The hub of a cleaning quadcopter is two level plates, each 2 mm thick, whose facing sides must stay 56 mm apart. Six spacers hold them at that distance away from the arm clamps. At each spot both plates have a 4.5 mm hole on one upright axis, and an M4 x 10 button-head screw comes in from outside each plate. Tightening a screw presses the plate on the spacer's end with up to 3 kN. The space between the plates is sealed against spray and sees -10 to 40 °C. The shop needs 1,200 spacers a year.

The job is a fixed length, with a thread at each end. I turn it from 8 mm bright 6061 bar: the outside stays as drawn, and the lathe only faces it to 56 mm and taps it.

A 10 mm screw through a 2 mm plate reaches 8 mm in, so each end has 9 mm of full M4 thread, with the core hole drilled deeper for the tap. Eight millimetres is twice the screw's diameter, enough for a thread in aluminium.

The 8 mm diameter leaves 2 mm of wall round the thread. Against a plate with a 4.5 mm hole it bears on 34 mm², so 3 kN gives 87 MPa, well below the yield of 6061-T6. Tumbling takes off the burrs, and the piece is anodised black.

CAD program (CadQuery, mm):

```python
"""Hub spacer."""

import cadquery as cq

PITCH = {3: 0.5, 4: 0.7, 5: 0.8, 6: 1.0, 8: 1.25}
HUB_GAP = 56
SPACER_D = 8
SPACER_HOLES = [("<Z", 4, 9), (">Z", 4, 9)]


def drill(part, *bores):
    """Cuts holes in the part being built; a blind thread ends in its core hole."""
    for end, size, thread in bores:
        depth = thread + 3 * PITCH[size]
        part = part.faces(end).workplane().hole(size, thread)
        part = part.faces(end).workplane().hole(size - PITCH[size], depth)
    return part


part = cq.Workplane("XY").circle(SPACER_D / 2).extrude(HUB_GAP)

result = drill(part, *SPACER_HOLES)
```
